Please design the base of a 14 g toy car, 100,000 a year. Datum: the floor under the car's centre, x across, y to the rear, z up.

Two 1.5 mm steel axles run at y = ±23.5, z = 6.5. They arrive with wheels fitted: 13 mm tyres with inner faces at x = ±15.4, and hub bosses reaching in to ±13.4. The rear axle carries a 9.2 mm gear at x = 5.9 to 7.9, with a 4.6 mm hub inward to 4.7.

A 6 x 12 mm motor lies at x = -8 to 4, axis y = 18.23, z = 8.84. Its pinion, 3.85 mm across, takes up x = 4.5 to 7.8. The gears accept centres 0.12 mm closer or 0.09 wider.

A column 4.9 mm wide and 5.9 mm long stands at the centre, front shoulder at z = 5.5. Its foot, y = -2.15 to 0.9, reaches down to z = 2.4. Behind the foot the column ends at z = 8, but for a 2.6 mm wide prong, back face at y = 2.95, that hooks rearward at z = 3.95.

A child fits everything by hand. Drag must stay tiny, and salt water may drip on it.

The child has finished wheel sets, so the axles can't be threaded through holes. I leave the slots open below: 1.7 mm wide, closing to 1.6 mm seats under four round loops that carry the weight. A 0.45 mm barb narrows each slot to 1.25 mm, and a 1 mm slit behind the wall lets it spring.

It is injection moulded in ABS. Core and cavity meet through the deck to form seats and barbs, so no slides are needed. Round the column the deck is 1.5 mm thick with its underside at z = 4, just above the hook; elsewhere it is thinned to 1.2 mm inside a rim. Cheeks and a sill surround the column's foot.

For the motor, the rear wall and two saddles fix the gear centres. The front wall springs, and its 0.3 mm barb holds the can against them. Two lips stop it sliding endways.

The sides at the axles end at x = ±13.2, leaving 0.2 mm to each hub boss. The gear has its own slot with 0.5 mm on each side.

The model, in build123d:

```python
"""Chassis."""

from functools import cache
from math import cos, radians, sin, sqrt, tan
from build123d import *

DRAFT = 1  # degrees; walls that guide another piece have about half of it
PINCH = 0.045  # by how much the motor's barb and the upright's prong are drawn tight
SEAM = 0.3  # radius of broken edges
WIDTH, WHEELBASE = 40, 47
TYRE_D = 13
AXLE_D = 1.5
AXLE_Y, AXLE_Z = WHEELBASE / 2, TYRE_D / 2
MOTOR_D, MOTOR_L, MOTOR_X = 6, 12, 4
MODULE = 0.4
PRESSURE_ANGLE = 20
WORKING_ANGLE = 24.07  # the pressure angle at which the shifted pinion runs
PINION_TEETH = 7
GEAR_TEETH, GEAR_W, GEAR_X = 21, 2, 5.9
GEAR_HUB_D, GEAR_HUB_L = 4.6, 1.2
MESH_ANGLE = 24  # the motor lies this far above the line between the axles
CENTRES = MODULE * (PINION_TEETH + GEAR_TEETH) / 2 * cos(radians(PRESSURE_ANGLE)) / cos(radians(WORKING_ANGLE))
GEAR_D = MODULE * (GEAR_TEETH + 2)
MOTOR_Y = AXLE_Y - CENTRES * cos(radians(MESH_ANGLE))
MOTOR_Z = AXLE_Z + CENTRES * sin(radians(MESH_ANGLE))
DECK_Z, DECK_T, DECK_EDGE = 5.5, 1.5, 0.5
DECK_W, DECK_L, DECK_CORNER = 34, 32, 1.4
CHASSIS_L, NOSE_W, NOSE_CORNER = 59, 26.4, 2.2
WAIST_W, WAIST_Y = 28.6, 20
DECK_UNDER = DECK_Z - DECK_T
SLOT_W, SEAT_W = AXLE_D + 0.2, AXLE_D + 0.1  # the axle's slot, open from below, and its closer seats in the loops
CHANNEL_W, CHANNEL_Z, CHANNEL_END_Z, CHANNEL_EDGE = 4.3, 8.4, 7.6, 0.9
LOOP_X, LOOP_W, LOOP_R, LOOP_EDGE = 9.7, 1.6, 3.4, 0.6
AXLE_BARB, AXLE_BARB_L, AXLE_BARB_Z, AXLE_BARB_TOP = 0.45, 3, 5.25, 5.7
RELIEF_W, AXLE_CLIPS = 1, {-AXLE_Y: (0, (-8, 8)), AXLE_Y: (-1.5, (-8.3, 2.7))}  # the barb's x, and the slit's ends
DECK_HOLE_D, DECK_HOLE_AT = 3.6, (13.1, 9.7)
DECK_SLOT, DECK_SLOT_AT = (1.6, 4.4), (11.7, -9.9)
PIN_HOLE_D, PIN_HOLES_AT = 1.2, ((15, -12.4), (12.9, 14))
SOCKET_W, SOCKET_L, SILL_Z, CHEEK_Z, CHEEK_EDGE = 8.1, 8.8, 7.9, 12.2, 0.5
GUSSET_T, GUSSET_L, GUSSET_Z = 1.0, 1.8, 9.8
CRADLE_X, CRADLE_L, CRADLE_WALL, CRADLE_Z = -2.3, 7, 1.0, 11.2
SADDLE_L, SADDLE_T, SADDLE_Z = 11.8, 1.0, 7.8
MOTOR_BARB, MOTOR_BARB_L = 0.3, 5.6
MOTOR_BARB_Z = MOTOR_Z + sqrt((MOTOR_D / 2 - PINCH) ** 2 - (MOTOR_D / 2 - MOTOR_BARB) ** 2)
MOTOR_STOP_T, MOTOR_STOP_Z, MOTOR_PLAY = 1.0, 6.8, 0.1  # the can drops between two lips
GEAR_GAP = 0.5
DECK_RIM, DECK_RECESS = 1.5, 0.3  # the deck is thinned from below inside a rim
LEG_W, LEG_L, LEG_PLAY = 4.9, 5.9, 0.05
TENON_FRONT = -2.15
TENON_REAR = 0.9
TANG_W = 2.6


def block(x, y, z0, z1, size, taper=0, corner=0):
    """An upright block from z0 to z1, centred on x, y, that narrows toward z1 by the taper."""
    with BuildPart() as part:
        with BuildSketch(Plane((x, y, z0), x_dir=(1, 0, 0), z_dir=(0, 0, 1 if z1 > z0 else -1))):
            RectangleRounded(*size, corner) if corner else Rectangle(*size)
        extrude(amount=abs(z1 - z0), taper=taper)
    return part.part


def bar(plane, points, start, end):
    """A polygon on the plane, drawn out along its normal from start to end."""
    with BuildPart() as part:
        with BuildSketch(plane.offset(start)):
            with BuildLine():
                Polyline(*points, close=True)
            make_face()
        extrude(amount=end - start, dir=plane.z_dir)
    return part.part


def mirrored(half):
    """The closed outline of which half gives the right side."""
    return [*half, *[(-u, v) for u, v in reversed(half)]]


def arch(y, top, r, bottom):
    """A round-topped bar across the chassis."""
    with BuildPart() as part:
        with BuildSketch(Plane.YZ):
            with BuildLine():
                Polyline((y - r, top - r), (y - r, bottom), (y + r, bottom), (y + r, top - r))
                ThreePointArc((y + r, top - r), (y, top), (y - r, top - r))
            make_face()
        extrude(amount=WIDTH / 2, both=True)
    return part.part


def arched_rib(x, y, thick, r, top, edge):
    """A round-topped rib that stands on the deck."""
    with BuildPart() as part:
        add(block(x, y, DECK_Z, top + 1, (thick, 2 * r + 1), DRAFT))
        add(arch(y, top, r, DECK_Z), mode=Mode.INTERSECT)
        fillet([e for e in part.edges() if e.center().Z > DECK_Z + 0.1 and abs(e.center().X - x) > thick / 4], edge)
    return part.part


def axle_seat(y):
    """The slot as the loops close it: open below, round on top."""
    return arch(y, AXLE_Z + SEAT_W / 2, SEAT_W / 2, DECK_UNDER - 1)


def cradle_window():
    """The opening between the saddles: it leaves the front wall free to spring, and its barb is moulded through it."""
    spread = 2 * (MOTOR_Z - DECK_UNDER) * tan(radians(DRAFT / 2))
    return block(MOTOR_X - MOTOR_L / 2, MOTOR_Y, DECK_UNDER, MOTOR_Z, (SADDLE_L - 2 * SADDLE_T, MOTOR_D + spread), DRAFT / 2)


def axle_slot(y):
    """The slot between the channel's walls, which clears the axle everywhere but in the loops."""
    flare, inner, outer = 0.08, LOOP_X - LOOP_W / 2, LOOP_X + LOOP_W / 2
    section = [(y + u, v) for u, v in mirrored([(SLOT_W / 2, 0), (SLOT_W / 2, AXLE_Z), (SLOT_W / 2 + flare, CHANNEL_Z)])]
    return [bar(Plane.YZ, section, *span) for span in ((-WIDTH / 2, -outer), (-inner, inner), (outer, WIDTH / 2))]


def axle_channel(y):
    """Two low walls along the axle, lower outside the loops."""
    with BuildPart() as part:
        for top, length in ((CHANNEL_Z, 2 * LOOP_X), (CHANNEL_END_Z, NOSE_W)):
            with BuildSketch(Plane.YZ) as section:
                with Locations((y, DECK_Z - DECK_EDGE)):
                    Rectangle(CHANNEL_W, top - DECK_Z + DECK_EDGE, align=(Align.CENTER, Align.MIN))
                fillet(section.vertices().group_by(Axis.Y)[-1], CHANNEL_EDGE)
            extrude(amount=length / 2, both=True)
    return part.part


def motor_cradle():
    """The can drops straight in, between two lips. The barb of the sprung front wall presses it on two saddles and on the rear wall, which set the mesh."""
    wide, middle = MOTOR_D + 2 * CRADLE_WALL, MOTOR_X - MOTOR_L / 2
    wall, tip = MOTOR_Y - MOTOR_D / 2, MOTOR_Y - MOTOR_D / 2 + MOTOR_BARB
    with BuildPart() as part:
        add(block(CRADLE_X, MOTOR_Y, DECK_Z, CRADLE_Z, (CRADLE_L, wide), DRAFT / 2, SEAM))
        fillet(part.edges().group_by(Axis.Z)[-1], SEAM - 0.1)
        add(block(middle, MOTOR_Y, DECK_Z, SADDLE_Z, (SADDLE_L, wide), DRAFT / 2, SEAM))
        with BuildSketch(Plane.YZ.offset(MOTOR_X - MOTOR_L)):
            with Locations((MOTOR_Y, MOTOR_Z)):
                Circle(MOTOR_D / 2)
                Rectangle(MOTOR_D, MOTOR_D, align=(Align.CENTER, Align.MIN))
        extrude(amount=MOTOR_L, mode=Mode.SUBTRACT)
        with BuildSketch(Plane.YZ.offset(CRADLE_X)):
            with BuildLine():
                Polyline((tip, MOTOR_BARB_Z), (wall, CRADLE_Z), (wall - SEAM, CRADLE_Z), (wall - SEAM, MOTOR_Z), (wall, MOTOR_Z))
                RadiusArc((wall, MOTOR_Z), (tip, MOTOR_BARB_Z), MOTOR_D / 2)
            make_face()
        extrude(amount=MOTOR_BARB_L / 2, both=True)
        face = MOTOR_L / 2 + MOTOR_PLAY
        back = face + MOTOR_STOP_T
        foot = [(face - SEAM, DECK_Z), (face - SEAM, MOTOR_Z - MOTOR_D / 2 - 0.05), (face, MOTOR_Z - MOTOR_D / 2 - 0.05)]
        lip = [*foot, (face, MOTOR_STOP_Z - SEAM), (face + SEAM, MOTOR_STOP_Z), (back, MOTOR_STOP_Z), (back, DECK_Z)]
        for s in (-1, 1):
            add(bar(Plane.XZ, [(middle + s * u, v) for u, v in lip], -MOTOR_Y - MOTOR_D / 6, -MOTOR_Y + MOTOR_D / 6))
    return part.part


def column_socket():
    """Two round cheeks with gussets, joined by a sill in front and behind. Two ribs at the rear back the upright's tenon."""
    inside = LEG_W + 2 * LEG_PLAY
    thick = (SOCKET_W - inside) / 2
    with BuildPart() as part:
        add(block(0, 0, DECK_Z, SILL_Z, (inside + thick, SOCKET_L - 0.1)))
        for s in (-1, 1):
            add(arched_rib(s * (inside + thick) / 2, 0, thick, SOCKET_L / 2, CHEEK_Z, CHEEK_EDGE))
        with BuildPart() as gussets:
            add(block(0, 0, DECK_Z, CHEEK_Z, (WIDTH, GUSSET_T), DRAFT))
            root = SOCKET_W / 2 - SEAM
            add(bar(Plane.XZ, mirrored([(SOCKET_W / 2 + GUSSET_L, DECK_Z), (root, GUSSET_Z + SEAM)]), -1, 1), mode=Mode.INTERSECT)
            add(block(0, 0, DECK_Z, CHEEK_Z, (2 * root, SOCKET_L)), mode=Mode.SUBTRACT)
    return part.part


def socket_room(front, z0, z1):
    """The T-shaped room for the upright's tenon and prong."""
    wide, narrow, rib = LEG_W / 2 + LEG_PLAY, TANG_W / 2 + 2 * LEG_PLAY, TENON_REAR + LEG_PLAY
    return bar(Plane.XY, mirrored([(wide, front), (wide, rib), (narrow, rib), (narrow, LEG_L / 2 - PINCH)]), z0, z1)


@cache
def make_chassis():
    with BuildPart() as part:
        with BuildSketch(Plane.XY.offset(DECK_UNDER)) as plan:
            nose, waist, deck, end, step = NOSE_W / 2, WAIST_W / 2, DECK_W / 2, CHASSIS_L / 2, DECK_L / 2
            Polygon(*mirrored([(nose, -end), (nose, -step), (deck, -step), (deck, step), (waist, step), (waist, WAIST_Y), (nose, WAIST_Y + 1.2), (nose, end)]), align=None)
            fillet([v for v in plan.vertices() if abs(abs(v.Y) - end) < 0.01], NOSE_CORNER)
            fillet([v for v in plan.vertices() if abs(abs(v.X) - deck) < 0.01], DECK_CORNER)
            fillet([v for v in plan.vertices() if abs(v.Y - WAIST_Y) < 0.01], DECK_CORNER / 2)
        extrude(amount=DECK_T)
        fillet(part.edges().group_by(Axis.Z)[-1], DECK_EDGE)
        fillet(part.edges().group_by(Axis.Z)[0], SEAM)
        with BuildSketch(Plane.XY.offset(DECK_UNDER)):
            for s in (-1, 1):
                with Locations((s * DECK_HOLE_AT[0], DECK_HOLE_AT[1])):
                    Circle(DECK_HOLE_D / 2)
                with Locations((s * DECK_SLOT_AT[0], DECK_SLOT_AT[1])):
                    RectangleRounded(*DECK_SLOT, SEAM)
                with Locations([(s * x, y) for x, y in PIN_HOLES_AT]):
                    Circle(PIN_HOLE_D / 2)
        extrude(amount=DECK_T, mode=Mode.SUBTRACT)
        with BuildSketch(Plane.XY.offset(DECK_UNDER)):
            with Locations((0, -DECK_RIM / 2)):
                RectangleRounded(DECK_W - 2 * DECK_RIM, DECK_L - 3 * DECK_RIM, 3 * DECK_CORNER)
            Rectangle(SOCKET_W, SOCKET_L, mode=Mode.SUBTRACT)
        extrude(amount=DECK_RECESS, mode=Mode.SUBTRACT)
        add(column_socket())
        add(socket_room(-LEG_L / 2 - LEG_PLAY, DECK_Z, SILL_Z), mode=Mode.SUBTRACT)
        add(socket_room(TENON_FRONT, DECK_UNDER, DECK_Z), mode=Mode.SUBTRACT)
        add(motor_cradle())
        # Each axle clips in from below; the loops carry the weight and hold the end of the deck
        for y, (x, (start, end)) in AXLE_CLIPS.items():
            add(axle_channel(y))
            for s in (-1, 1):
                add(arched_rib(s * LOOP_X, y, LOOP_W, LOOP_R, AXLE_Z + LOOP_R, LOOP_EDGE))
            add([axle_seat(y), *axle_slot(y)], mode=Mode.SUBTRACT)
            wall, tip = y + SLOT_W / 2, y + SLOT_W / 2 - AXLE_BARB
            barb = [(wall, DECK_UNDER), (tip, AXLE_BARB_Z), (tip, AXLE_BARB_TOP), (wall, AXLE_BARB_TOP)]
            add(bar(Plane.YZ, barb, x - AXLE_BARB_L / 2, x + AXLE_BARB_L / 2))
            add(block((start + end) / 2, y + (CHANNEL_W + RELIEF_W) / 2 - 0.03, DECK_UNDER, DECK_Z, (end - start, RELIEF_W), corner=SEAM + 0.1), mode=Mode.SUBTRACT)
        add(cradle_window(), mode=Mode.SUBTRACT)
        gear_slot = (GEAR_W + 2 * GEAR_GAP, GEAR_D + 2 * SEAM)
        add(block(GEAR_X + GEAR_W / 2, AXLE_Y, DECK_UNDER, CHANNEL_Z, gear_slot, -DRAFT / 2), mode=Mode.SUBTRACT)
        hub_slot = (GEAR_HUB_L + 2 * GEAR_GAP, GEAR_HUB_D + 2 * SEAM)
        add(block(GEAR_X - GEAR_HUB_L / 2, AXLE_Y, DECK_UNDER, CHANNEL_Z, hub_slot, -DRAFT / 2), mode=Mode.SUBTRACT)
    return part.part


result = make_chassis()
```
